- Selects forward, locked or reverse on a hand-held driver. Thumb or forefinger pushes it across the tool from either side.
- Datum: the tool's middle plane, at the slider's own centre height.
- It moves the lever of a bought switch, which has the detents. The switch is set to forward with the pin to the tool's left, and to reverse with it to the right, as seen from behind. The lever's upright 3 mm pin stands 1.5 mm behind the slider's centre and ends level with it; the lever's top is 4.8 mm below.
- Pin travel: 3 mm to each side of the middle, on a 26 mm arc.
- Housing: a window in each side wall, shaped to the slider with 0.35 mm clearance. The windows' guide collars begin 11 mm from the middle plane and must also limit the travel.
- The outer faces slope inward toward the bottom; at the slider's centre height they lie about 16 mm from the middle plane. There, neither end may sink below them.
- The user must be able to feel and see which way is set.
- Needed: 50,000 a year.

One bar through both windows lets either side work the lever, with no second button or link. It is moulded in ABS, which takes a bright colour and slides easily at thumb force.

The bar is 42 mm long. At the end of its 3 mm travel, one end still stands about 2 mm proud at its centre height and the other about 8 mm, so the setting can be felt. Arrows 0.2 mm deep mark the ends, whose edges are rounded to 1.2 mm.

A block on the front edge is 16 mm long, 8 mm to each side. It meets the guide collars at 11 mm, which gives exactly 3 mm each way and spares the switch lever from a hard push.

The pin runs in a slot 3.3 mm wide and 12 mm long, open below. The pin's arc moves it only 0.2 mm fore and aft, so it never meets the slot's ends. Two pockets beside the slot, from the same side, core out the bar and leave 1.7 mm above them.

The part in OpenSCAD (millimetres):

```openscad
// Direction slider. X runs forward, Y up and Z to the tool's right.

$fn = 96;

lever_x = 44;
lever_length = 26;
lever_pin = 3;
slider_at = [71.5, -28];
slider_half = 21;
slider_travel = 3;
slider_guide = 11;
slider_shape = [[-10.5, 0], [-6, -3], [6, -4.2], [10.5, 0], [8, 3.2], [-5.5, 3.2]];

pin = lever_x + lever_length - slider_at[0];
stop = slider_guide - slider_travel;

corner_r = 2;    // along the slider
end_r = 1.2;     // around its two ends
pocket_depth = 6.5;
pocket_draft = 1;

module body() {
    hull()
        for (a = [0 : 360 / $fn : 90])
            linear_extrude(height = 2 * (slider_half - end_r * (1 - sin(a))), center = true)
                offset(r = corner_r - end_r * (1 - cos(a)))
                    offset(delta = -corner_r)
                        polygon(slider_shape);
}

// drafted pocket that rises along Y; size is [x, z] at its mouth
module pocket(size) {
    inset = 2 * pocket_depth * tan(pocket_draft);
    rotate([-90, 0, 0])
        linear_extrude(height = pocket_depth,
                       scale = [1 - inset / size[0], 1 - inset / size[1]])
            square(size, center = true);
}

module arrow() {
    translate([0, 0, slider_half])
        cylinder(r = 2, h = 0.4, center = true, $fn = 3);
}

difference() {
    union() {
        body();

        // the stop
        translate([9 - 4.6 / 2, -1, -stop])
            cube([4.6, 3.6, 2 * stop]);
    }

    // the slot for the lever's pin, and two cored pockets
    translate([pin + 1, -5, 0])
        pocket([12, lever_pin + 0.3]);
    for (side = [-1, 1])
        translate([0, -5, side * (slider_half - 0.4) / 2])
            pocket([12, slider_half - 7]);

    // arrows: forward, reverse
    arrow();
    rotate([0, 180, 0])
        arrow();
}
```
